When a 320 kg tracked carrier is stuck, another vehicle pulls it out backward by a shackle at either rear corner. Design the point that the shackle goes through.

- It is fixed to the flat outer face of the hull's side, a 2 mm steel sheet that ends at the rear wall.
- The shackle's pin is up to 20 mm thick. Its axis runs across the vehicle, 35 mm behind the rear wall, so that the shackle clears the track and the wall's fittings.
- The track runs 10 mm outside the hull's side.
- Pull: 3.2 kN on one point, straight back or upward, and up to 15 degrees sideways.
- It lives in mud, and people handle it with gloves. 100 are needed a year.

Only 10 mm lies between hull and track, so the eye is a flat plate lapped onto the hull's side: 6 mm of S355, cut on the laser and welded on.

It is a 105 x 40 mm slot shape. The hole's centre is 20 mm from the rear end, which leaves 50 mm on the hull ahead of the wall. That length of weld spreads the pull into the 2 mm sheet.

The hole is 22 mm for a 20 mm pin. Beside it 18 x 6 mm remains, so 3.2 kN gives 30 MPa. An upward pull acts 35 mm behind the wall: 112 N m on a section 40 high is 70 MPa. The weak direction is sideways. At 15 degrees it is 830 N x 35 mm over 240 mm3, or about 120 MPa, and a full pull square to the plate would bend it. Round ends leave no corner to catch a glove or a strap.

The part in build123d (millimetres):

```python
"""Tow eye."""

from functools import cache
from build123d import *

CUT = Mode.SUBTRACT
TOW_EYE = (105, 40, 6)
TOW_HOLE = 22


def pierce(points, d):
    """Holes in the sketch at hand."""
    with Locations(*points):
        Circle(d / 2, mode=CUT)


@cache
def make_tow_eye():
    """Lap-welded to the hull's side; its origin is the hole for a shackle."""
    length, height, t = TOW_EYE
    with BuildPart() as eye:
        with BuildSketch():
            with Locations(((height - length) / 2, 0)):
                SlotOverall(length, height)
            pierce([(0, 0)], TOW_HOLE)
        extrude(amount=t)
    return eye.part


result = make_tow_eye()
```
